Job: carry a drone's battery tray across two rails, so that the tray can be set fore and aft and then locked. Two cradles share one tray.

Datum: on the tray floor's underside, midway across the floor and midway through the cradle's thickness; x forward, y sideways, z up, in mm.
- Rails: carbon tubes, 10 outside, along x at y ±77.5, z 26. They can't be drilled.
- Floor: 90 wide, 2 thick, held by M3 screws from above at y ±38.
- The rear cradle also holds an upright end plate by M3 screws along x, at y ±25, z −4. Both cradles are to be the same piece.
- The tank's crown lies at z −22.
- On each rail, the rubber grommet of a rail hanger stands 0.5 mm ahead of the rear cradle, and a tank strap 5.5 mm behind it.
- Load: 22 N down on the more loaded cradle, in a climb at full thrust with the tank empty.
- Vibration, spray mist, 5 to 40 °C.

Twenty are made a year.

Because the rails mustn't be drilled, each end of the cradle is a split eye. A 1.5 mm slit runs up from the rail, and an M3 bolt 8 mm above the rail's axis draws it shut. The bore is 10.1 mm, so the cradle slides until it is tightened. Powder printing can leave it a few tenths small, so it is reamed to size.

The tray has little way to go: 0.5 mm forward, to the hangers' grommets, and 5.5 mm back, to the tank strap. To set it further forward, the rear hangers must first be moved forward by at least as much. That takes new screw holes in the hub's lower plate, 7 mm or more ahead of the old ones so that they don't run together.

Between the eyes a bar 8 x 8 mm passes under the floor, 14 mm above the tank. It is weakest at the floor screws, where a 4 mm insert hole goes right through: 11 N x 39.5 mm / 43 mm³ = 10 MPa. PA12 carries that, and powder printing forms bar, sloping ends and eyes together.

The holes for the end plate are in both cradles, though only the rear one uses them. One piece then serves either place. The screws of floor and end plate go into heat-set inserts.

The model, in build123d:

```python
"""Tray cradle. Its origin is on the tray floor's underside, midway across the floor and midway through the cradle's thickness."""

import math
from build123d import *

M3_CLEAR = 3.4
LEAD_IN, SLIP = 0.5, 0.1  # chamfer at the mouth of a bore, and the play of a tube in its open clamp
INSERT_HOLE = 4
SLIT = 1.5
RAIL_Y = 77.5
RAIL_Z = 397
RAIL_D = 10
CRADLE_T = 8
CRADLE_BAR = 8
EYE_R, EYE_TOP, EYE_BOLT_Z = 7.5, 12, 8
FLOOR_Z = 371
FLOOR_W = 90
FLOOR_SCREW_Y = 38
END_SCREW_Y = 25


def outline(corners, plane=Plane.XY):
    """A sketch through corners (x, y) or (x, y, radius)."""
    points, ends = [Vector(*c[:2]) for c in corners], []
    with BuildSketch(plane) as sketch:
        with BuildLine():
            for k, (point, corner) in enumerate(zip(points, corners)):
                if len(corner) == 2:
                    ends.append((point, point))
                    continue
                back, on = (points[k - 1] - point).normalized(), (points[(k + 1) % len(points)] - point).normalized()
                half, radius = math.radians(back.get_angle(on)) / 2, corner[2]
                ends.append((point + back * (radius / math.tan(half)), point + on * (radius / math.tan(half))))
                ThreePointArc(ends[-1][0], point + (back + on).normalized() * (radius / math.sin(half) - radius), ends[-1][1])
            for (_, start), (end, _) in zip(ends, ends[1:] + ends[:1]):
                Line(start, end)
        make_face()
    return sketch.sketch


def rod(at, along, d, length, mode=Mode.ADD):
    add(Solid.make_cylinder(d / 2, length, Plane(at, z_dir=along)), mode=mode)


def bore(at, along, d, depth):
    rod(at, along, d, depth, Mode.SUBTRACT)


def lead_in(at, along, d):
    """A chamfer at the mouth of a bore."""
    add(Solid.make_cone(d / 2 + LEAD_IN, d / 2 - LEAD_IN, 2 * LEAD_IN, Plane(at, z_dir=along)), mode=Mode.SUBTRACT)


def both_sides(half):
    """An outline from its half at positive x."""
    return half + [(-c[0], *c[1:]) for c in reversed(half)]


def rail_eyes(z, thickness):
    """A slit eye for each rail at height z, drawn shut by a bolt above the rail."""
    for y in (-RAIL_Y, RAIL_Y):
        bore((-thickness / 2, y, z), (1, 0, 0), RAIL_D + SLIP, thickness)
        for s in (-1, 1):
            lead_in((s * thickness / 2, y, z), (-s, 0, 0), RAIL_D + SLIP)
        extrude(outline(both_sides([(SLIT / 2, 0), (SLIT / 2, EYE_TOP)]), Plane((0, y, z), x_dir=(0, 1, 0), z_dir=(1, 0, 0))), thickness / 2, both=True, mode=Mode.SUBTRACT)
        bore((0, y - EYE_R, z + EYE_BOLT_Z), (0, 1, 0), M3_CLEAR, 2 * EYE_R)


z, w = RAIL_Z - FLOOR_Z, FLOOR_W / 2
with BuildPart() as part:
    extrude(outline(both_sides([(w + 7, -CRADLE_BAR, 6), (RAIL_Y + EYE_R, z - 8, 5), (RAIL_Y + EYE_R, z + EYE_TOP, 1), (RAIL_Y - EYE_R, z + EYE_TOP, 1),
                                (RAIL_Y - EYE_R, z - 7, 3), (w + 3, 0, 2)]), Plane.YZ), CRADLE_T / 2, both=True)
    rail_eyes(z, CRADLE_T)
    for s in (-1, 1):
        bore((0, s * FLOOR_SCREW_Y, 0), (0, 0, -1), INSERT_HOLE, CRADLE_BAR)
        bore((-CRADLE_T / 2, s * END_SCREW_Y, -CRADLE_BAR / 2), (1, 0, 0), INSERT_HOLE, CRADLE_T)

result = part.part
```
